This shaft takes torque from a hollow-shaft gearbox on one side of a conveyor across to a chain sprocket on the other. From the lane's middle, the gearbox's 25 mm bore runs from -430 to -326 mm. Two flange bearings of the same bore have their ball rows at -291 and 291 mm, and their rings end at 311 mm. The sprocket's bore runs from 317 to 345 mm, with its teeth at 321 mm and a pitch radius of 38.6 mm; a guard closes the space at 362 mm. Both driven bores have 8 mm keyways. Torque peaks at 105 N m at 34 rpm, and the 10 kg gear unit hangs on the shaft, with a restraint that adds up to 520 N. Wiping with damp cloths is routine. Yearly need: 240.

The sprocket end sets the diameter. At 105 N m the chain pulls with 105 / 0.0386 = 2,720 N, 30 mm outside the ball row. That bends the shaft with 82 N m, or 53 MPa at 25 mm diameter. With 34 MPa of torsion the combined stress is about 80 MPa, which 304 carries. The gearbox end bends less, at most about 50 N m.

One diameter from end to end suits all four bores, so the bar is faced, keyseated and ground centreless. It runs from -430 mm, flush with the gearbox's bore, to 355 mm, 7 mm short of the guard.

Two keyseats, each 40 x 8 mm and 4 mm deep, are centred at -372 and 332 mm. The second starts at 312 mm, outside the bearing, and its straight part covers the sprocket's full 28 mm.

The part in CadQuery (millimetres):

```python
"""Jack shaft."""

import cadquery as cq

RIGHT = (1, 0, 0)
UP = (0, 0, 1)
HALF = 275  # from a lane's middle to the outside of its side plates
SHAFT_D = 25
KEY_W = 8
KEY_SEAT = 4
KEYS = {"Key": 25, "Long key": 40}
GEAR_HALF = 46
GEAR_COLLAR = 12
SPACER_L = 45
PLATE = 6
CHAIN_KEY = 11
CONV_Y = 1125
CONV_CHAIN_Y, CHAIN_STUB = HALF + 46, 34  # from the lane's middle, and the shafts' ends beyond it
CONV_MOTOR_Y = CONV_Y - HALF - SPACER_L - PLATE - GEAR_HALF
SHAFTS = {  # ends, the kind of key, and the middles of the keys
    "Jack shaft": (CONV_MOTOR_Y - GEAR_HALF - GEAR_COLLAR - CONV_Y, CONV_CHAIN_Y + CHAIN_STUB, "Long key", (CONV_MOTOR_Y - CONV_Y, CONV_CHAIN_Y + CHAIN_KEY)),
}

name = "Jack shaft"

start, end, key, middles = SHAFTS[name]
bar = (
    cq.Workplane("XY", origin=(0, 0, start))
    .circle(SHAFT_D / 2)
    .extrude(end - start)
    .edges("%CIRCLE")
    .chamfer(1)
)
seats = (
    cq.Workplane(cq.Plane(origin=(SHAFT_D / 2 - KEY_SEAT, 0, 0), xDir=UP, normal=RIGHT))
    .pushPoints([(z, 0) for z in middles])
    .slot2D(KEYS[key], KEY_W)
    .extrude(SHAFT_D / 2)
)

result = bar.cut(seats)
```
